A manipulator's gripper has two fingers on parallel links. The part wanted here carries the links' fixed pivots and closes the wrist shaft's front end. Distances are forward from the shaft's face and sideways from its axis, in mm.

- Shaft flange: 96 in diameter, with M8 threads at ±20 sideways, ±33 up and down.
- A cylinder cartridge of 50 diameter lies in the shaft, flush with its face, and pushes forward with 21.8 kN as the jaw shuts.
- Its crosshead, 36 wide and 19 thick, moves in front of it.
- Drive links pivot at 48 forward, ±38 sideways, with up to 14 kN each; follower links at 34 forward, ±60, with up to 19 kN when the fingertips push.
- Links are 19 thick, on 10 mm pins that grip 40.
- Sea water, grit and knocks. 40 a year.

The flange and the pivots belong in one piece, since a joint between them would carry all the grip force. It is milled from a block of 6061-T6 in four set-ups.

A 12 mm plate bears on the shaft and is held by four M8 screws. It is cut to 80 mm across two flats. Its opening is 52 × 19.6 mm: the crosshead passes, but the 50 mm cartridge can't, so the same plate keeps the cylinder in.

Two cheeks stand forward from the plate, 40 mm over their outsides, with a 19.6 mm slot for the 19 mm links. Each cheek is 10.2 mm thick, so 19 kN on a 10 mm pin gives 19,000 / (2 × 10.2 × 10) = 93 MPa. They are rounded to 14 mm round the drive pivots and 13 mm round the followers.

Each pin hole has a lead-in on the side where its pin enters. Tumbling and hard anodising finish the part.

CAD program (CadQuery, mm):

```python
"""Palm. x is forward along the wrist's axis, y sideways and z up; the shaft's face is at x = 232."""

import math
import cadquery as cq

CLEAR = {3: 3.4, 4: 4.5, 6: 6.6, 8: 9, 10: 11, 12: 13.5, 16: 17.5}  # ISO 273 medium
JAW_PIN_D = 10
JAW_W = 40
LEAD_IN = 0.5
PALM_D, PALM_FLATS, PALM_Z = 96, 80, (218, 232)
PALM_SCREWS = [(y, z) for y in (-20, 20) for z in (-33, 33)]
JAW_SLOT = 19.6
CRANK_PIVOT = (280, 38)
FOLLOWER_OFFSET = (-14, 22)


def block(x, y, z):
    """A box between pairs of coordinates."""
    return cq.Workplane(origin=(x[0], y[0], z[0])).box(x[1] - x[0], y[1] - y[0], z[1] - z[0], centered=False)


def outline(*corners):
    """A closed outline, anticlockwise from a sharp corner. A corner is (u, v, radius) of the circle it wraps, with radius 0 if sharp."""
    def tangent(a, b):
        (ua, va, ra), (ub, vb, rb) = a, b
        run = math.hypot(ub - ua, vb - va)
        angle = math.atan2(vb - va, ub - ua) - math.acos((ra - rb) / run)
        u, v = math.cos(angle), math.sin(angle)
        return (ua + ra * u, va + ra * v), (ub + rb * u, vb + rb * v)

    sides = [tangent(a, b) for a, b in zip(corners, corners[1:] + corners[:1])]
    shape = cq.Workplane("XY").moveTo(*sides[0][0])
    for corner, (start, end) in zip(corners, sides):
        if corner[2]:
            shape = shape.tangentArcPoint(start, relative=False)
        shape = shape.lineTo(*end)
    return shape.close()


FOLLOWER_PIVOT = (CRANK_PIVOT[0] + FOLLOWER_OFFSET[0], CRANK_PIVOT[1] + FOLLOWER_OFFSET[1])
PALM_T = 12

face = PALM_Z[1] + PALM_T
cheek = [
    (PALM_Z[1], -PALM_FLATS / 2, 0),
    (FOLLOWER_PIVOT[0], -FOLLOWER_PIVOT[1], 13),
    (CRANK_PIVOT[0], -CRANK_PIVOT[1], 14),
    (*CRANK_PIVOT, 14),
    (*FOLLOWER_PIVOT, 13),
    (PALM_Z[1], PALM_FLATS / 2, 0),
]
base = cq.Workplane("YZ", origin=(PALM_Z[1], 0, 0))

palm = (
    base.circle(PALM_D / 2).extrude(PALM_T)
    .intersect(block((PALM_Z[1], face), (-PALM_FLATS / 2, PALM_FLATS / 2), (-PALM_D, PALM_D)))
    .union(outline(*cheek).extrude(JAW_W / 2, both=True))
    .cut(block((face, 320), (-90, 90), (-JAW_SLOT / 2, JAW_SLOT / 2)))
)
slot = block((PALM_Z[1], face), (-26, 26), (-JAW_SLOT / 2, JAW_SLOT / 2)).edges("|X").fillet(6.5)
screws = base.pushPoints(PALM_SCREWS).circle(CLEAR[8] / 2).extrude(PALM_T)
palm = palm.cut(slot).cut(screws)

# The pins enter from the top at -y and from underneath at +y; both are -y in the workplane.
for side in (1, -1):
    entry = cq.Workplane(cq.Plane((0, 0, side * JAW_W / 2), (1, 0, 0), (0, 0, side)))
    palm = (
        palm.copyWorkplane(entry)
        .pushPoints([(x, -y) for x, y in (CRANK_PIVOT, FOLLOWER_PIVOT)])
        .cskHole(JAW_PIN_D, JAW_PIN_D + 2 * LEAD_IN, 90, depth=JAW_W)
    )

result = palm
```
